- Middle of a servo motor's housing: centres the stator, joins the two end housings and carries off the motor's heat, about 50 W, partly into air at 40 °C and partly through the end housings into the machine.
- Datum: front joint face, rearward positive; the rear joint face is at 34.5.
- Stator core: a steel ring of 120.10 to 120.21 diameter, from 11.5 to 34.5, with twelve notches of 1 mm radius round its edge, the first at 27°. It must not slip at 7.16 N m, even if overheated.
- End housings: 125 bores, 5 deep, sealed; at each end four 5.5 holes at radius 68.5, first at 30°. One dowel of 3 mm at (38.5, 53.5) in front and one at (-38.5, -53.5) behind.
- A belt's pull bends the front joint with 66 N m.
- Outline within 130 square; corners free beyond 42 from the centre planes, but for a 12 mm radius inside, for mounting screws.
- 20,000 a year; longer motors will follow.

Longer motors need the same section, so the frame is a sawn length of 6063 extrusion, turned at both ends. Grooves for cooling then cost nothing extra; their floors lie on a 128 mm circle, which keeps 4 mm of wall round the stator. Even with them the frame has only about 0.023 m² of surface: at 90 °C and 10 W/m²K it sheds 0.023 × 10 × 50 = 12 W. The other 38 W must leave through the end housings and the machine that carries the motor.

The bore is 120 mm, up to 0.025 mm under, so the core is at least 0.10 mm tight. At 150 °C the bore grows by 120 × 23.5e-6 × 130 = 0.37 mm, enough to drop the core in against a step of 118.5 mm. Four lugs staked into its notches hold it should the grip be lost in an overheated frame.

Spigots 4.5 mm long carry the O-rings. The core stretches the thin front one, so that starts with 0.04 mm of play. The rear spigot is turned to its final size with the core in place and has 0.02 mm. M5 threads run 12 mm deep from each end.

CAD program (build123d, mm):

```python
"""Frame. Four lugs are staked from the bore into the stack's notches and over its front sheet: they hold it if the frame overheats."""

import functools
import math
from build123d import *

FRAME_AT = 17.5
BRACKET_AT = 52
STATOR_AT = 29
SNUG = 0.02
SLIP = 0.04
FRONT_PLAY, REAR_PLAY = 0.04, 0.02  # the stack widens the frame's front spigot by about its play; the rear one is sized last, with the stack in
LEAD_IN = 0.5
SQUARE = 130
SIDE, SIDE_FLAT, SIDE_END = 64.8, 13.5, 63  # the crowned sides: flat in the middle, falling to the notches
NOTCH = 42
NOTCH_R = 12
EDGE_R = 1.2
TIE_R = 68.5
TIE_ANGLE = 30
TIE_D = 5
TIE_DRILL = 4.2
TIE_TAP = 12
DOWEL_D = 3
DOWEL_DRILLED = 5.5
DOWEL_XY = (38.5, 53.5)
GLAND_DEEP = 1.15
GLAND_WIDE = 2
SPIGOT_D = 125
SPIGOT_L = 4.5
GLAND_AT = 1.2
FRAME_L = BRACKET_AT - FRAME_AT
TUBE_D = 128  # the grooves' floors
TOP_GROOVES, TOP_GROOVE_W = (9, 15, 21, 27), 4.5  # repeated underneath
SIDE_GROOVE, SIDE_GROOVE_W = 26, 8
STATOR_D, STOP_D, RAW_BORE = 120, 118.5, 117.5
STAKE_R, STAKE_T, STAKE_IN, STAKE_MARK = 2, 0.8, 1.5, 2.5
BOX_X = -13.5
FOOT_W = 57
TEETH = 12
FIRST_TOOTH = 27
SHEET = 0.5
SHEETS = 46
SEAM_R = 1
STACK = SHEET * SHEETS
MIN_Z = (Align.CENTER, Align.CENTER, Align.MIN)
MAX_Z = (Align.CENTER, Align.CENTER, Align.MAX)


def slope(angle):
    return math.tan(math.radians(angle))


def polar(r, angle):
    return r * math.cos(math.radians(angle)), r * math.sin(math.radians(angle))


def circle_of(r, angle, count=4):
    return [polar(r, angle + 360 * k / count) for k in range(count)]


def quarter_turns(x, y):
    return [(x, y), (-y, x), (-x, -y), (y, -x)]


def corners(pitch):
    return [(i * pitch / 2, j * pitch / 2) for i, j in ((1, 1), (-1, 1), (-1, -1), (1, -1))]


TIES = circle_of(TIE_R, TIE_ANGLE)
FRONT_DOWEL_XY, REAR_DOWEL_XY = quarter_turns(*DOWEL_XY)[::2]
TOOTH_TURNS = [FIRST_TOOTH + 360 * k / TEETH for k in range(TEETH)]


def section(points, plane=Plane.XZ, rounds=()):
    """A closed outline; rounds: (index of a corner, radius)."""
    with BuildSketch(plane) as outline:
        Polygon(*points, align=None)
        for k, radius in rounds:
            fillet(outline.vertices().sort_by_distance((*points[k], 0))[0], radius)
    return outline.sketch


def drilled(d, deep, thread=0, thread_deep=0, point_angle=118):
    """A blind hole from z = 0 downward, with the drill's point and its thread at the major diameter."""
    mouth = [(thread / 2, 0), (thread / 2, -thread_deep), (d / 2, -thread_deep)] if thread else [(d / 2, 0)]
    with BuildPart() as hole:
        revolve(section([(0, 0), *mouth, (d / 2, -deep), (0, -deep - d / 2 * slope(90 - point_angle / 2))]), Axis.Z)
    return hole.part


def spigot(d, root, way, play=SLIP):
    """A spigot's outline (r, z) from its root outward, with the O-ring's groove and a lead-in."""
    r = (d - play) / 2
    steps = [(r, 0), (r, GLAND_AT), (d / 2 - GLAND_DEEP, GLAND_AT), (d / 2 - GLAND_DEEP, GLAND_AT + GLAND_WIDE),
             (r, GLAND_AT + GLAND_WIDE), (r, SPIGOT_L - LEAD_IN), (r - LEAD_IN, SPIGOT_L)]
    return [(x, root + way * z) for x, z in steps]


def flipped(x, y, z):
    return Location((x, y, z), (180, 0, 0))


def housing_outline(plane=Plane.XY, deck=0):
    side = [(SIDE_END, -NOTCH), (SIDE, -SIDE_FLAT), (SIDE, SIDE_FLAT), (SIDE_END, NOTCH), (SIDE_END, SQUARE / 2)]
    with BuildSketch(plane) as outline:
        Polygon(*side, *[(-x, -y) for x, y in side], align=None)
        Rectangle(2 * SIDE_END, SQUARE)
        with Locations(*corners(2 * NOTCH + SQUARE)):
            RectangleRounded(SQUARE, SQUARE, NOTCH_R, mode=Mode.SUBTRACT)
        if deck:
            with Locations((BOX_X, SQUARE / 2)):
                Rectangle(FOOT_W, 2 * (deck - SQUARE / 2))
            fillet(outline.vertices().sort_by_distance((BOX_X + FOOT_W / 2, SQUARE / 2, 0))[0], EDGE_R)
        fillet([v for v in outline.vertices() if abs(min(abs(v.X), abs(v.Y)) - NOTCH) < 0.01 and SIDE_END - 0.01 < max(abs(v.X), abs(v.Y)) < SQUARE / 2 + 0.01], EDGE_R)
    return outline.sketch


FRAME_FRONT, FRAME_BACK = [(SQUARE, 0), *spigot(SPIGOT_D, 0, -1, FRONT_PLAY)], [(SQUARE, FRAME_L), *spigot(SPIGOT_D, FRAME_L, 1, REAR_PLAY)]
STOP_Z = STATOR_AT + STACK - FRAME_AT
FRAME_BORE = [(STATOR_D / 2 + LEAD_IN, -SPIGOT_L), (STATOR_D / 2, 2 * LEAD_IN - SPIGOT_L), (STATOR_D / 2, STOP_Z), (STOP_D / 2, STOP_Z), (STOP_D / 2, FRAME_L + SPIGOT_L)]


def frame_profile():
    with BuildSketch() as grooves:
        with Locations(*[(side * x, 0) for x in TOP_GROOVES for side in (1, -1)]):
            Rectangle(TOP_GROOVE_W, 2 * SQUARE)
        Circle(TUBE_D / 2, mode=Mode.SUBTRACT)
    with BuildSketch() as side_grooves:
        with Locations((0, SIDE_GROOVE), (0, -SIDE_GROOVE)):
            Rectangle(2 * SQUARE, SIDE_GROOVE_W)
        Circle(TUBE_D / 2, mode=Mode.SUBTRACT)
    with BuildSketch() as profile:
        add(housing_outline())
        before = profile.vertices()
        add([grooves.sketch, side_grooves.sketch], mode=Mode.SUBTRACT)
        fillet([v for v in profile.vertices() if min((Vector(v) - Vector(w)).length for w in before) > 0.01], 0.5)
        Circle(RAW_BORE / 2, mode=Mode.SUBTRACT)
    return profile.sketch


@functools.cache
def frame_blank():
    with BuildPart() as frame:
        extrude(Plane.XY.offset(-SPIGOT_L) * frame_profile(), FRAME_L + 2 * SPIGOT_L)
        for end in (FRAME_FRONT, FRAME_BACK):
            revolve(section([*end, (SQUARE, end[-1][1])]), Axis.Z, mode=Mode.SUBTRACT)
        revolve(section([(0, -SPIGOT_L), *FRAME_BORE, (0, FRAME_L + SPIGOT_L)]), Axis.Z, mode=Mode.SUBTRACT)
        with Locations(*TIES):
            Cylinder(TIE_DRILL / 2, FRAME_L, align=MIN_Z, mode=Mode.SUBTRACT)
        for end, way, dowel in ((Location((0, 0, FRAME_L)), 1, REAR_DOWEL_XY), (flipped(0, 0, 0), -1, FRONT_DOWEL_XY)):
            with Locations(end):
                with Locations(*[(x, way * y) for x, y in TIES]):
                    Cylinder(TIE_D / 2, TIE_TAP, align=MAX_Z, mode=Mode.SUBTRACT)
                with Locations((dowel[0], way * dowel[1])):
                    add(drilled(DOWEL_D - SNUG, DOWEL_DRILLED), mode=Mode.SUBTRACT)
    return frame.part


with BuildPart() as frame:
    add(frame_blank())
    with Locations(flipped(0, 0, STATOR_AT - FRAME_AT)), PolarLocations(STATOR_D / 2, 4, -TOOTH_TURNS[1]):
        Cylinder(SEAM_R - SNUG / 2, STAKE_IN, align=MAX_Z)
        Cylinder(STAKE_R, STAKE_T, align=MIN_Z)
        with Locations((0, 0, STAKE_T)):
            Cone(STAKE_R, STAKE_R / 4, STAKE_MARK, align=MIN_Z, mode=Mode.SUBTRACT)  # the punch's mark

result = frame.part
```
